A motor-driven cam raises a spinning mop spindle by pushing up on this part, which is fixed to the spindle's upper end. Datum: spindle axis and top face, z up; mm.

- Spindle: hexagon 6 across flats, M3 thread 6 deep in its end. It may stand at any angle, or turn at 180 rpm, while it is raised.
- Cam: acetal, 15 diameter, 4 wide, 9 to 13 from the axis. It touches at z 0, and its contact wanders 4.5 to either side.
- Load: 6 N upward. Travel: 8 up, and 1 down when the pad floats.
- The fixed end of the spindle's guide is at z −4.5 with the pad on the floor.
- A deck lies at z 16 with the spindle down. The cam's motor starts 16 from the axis and reaches z 1.
- Damp air. 200,000 a year.

Since the spindle can stop at any angle, the cam needs a surface all round it: a flat disc. The farthest contact is √(13² + 4.5²) = 13.8 mm from the axis, so 30 mm diameter covers it with 1 mm to spare and stays 1 mm clear of the motor.

PA6 is chosen to slide on the acetal cam without grease. The disc is 2 mm thick. At the edge of the collar, 6 N × 8.8 mm over a 10 mm wide strip gives about 8 MPa.

A collar 10 mm across hangs 2 mm down with a 6.2 mm hexagon socket. It turns the disc with the spindle, so rubbing on the cam cannot unscrew it. The collar stays 4 mm inside the cam's track and, with the pad floated down, 1.5 mm above the guide.

A 3.2 mm hole takes one M3 screw from above. Disc and screw head stay clear of the deck at full lift.

The model, in FreeCAD:

```python
"""Lift disc."""

import math

import FreeCAD as App
import Part
from FreeCAD import Vector

THIN = 2
SPINDLE_HEX = 6


def hexagon(flats, z):
    radius = flats / 2 / math.cos(math.radians(30))
    corners = [
        Vector(radius * math.cos(math.radians(60 * i)), radius * math.sin(math.radians(60 * i)), z)
        for i in range(6)
    ]
    return Part.Face(Part.makePolygon(corners + corners[:1]))


disc = Part.makeCylinder(30 / 2, THIN)
disc = disc.fuse(Part.makeCylinder(10 / 2, 2, Vector(0, 0, -2))).removeSplitter()
disc = disc.cut(hexagon(SPINDLE_HEX + 0.2, -2).extrude(Vector(0, 0, 2)))
disc = disc.cut(Part.makeCylinder(3.2 / 2, THIN))

result = disc.removeSplitter()
Part.show(result)
```
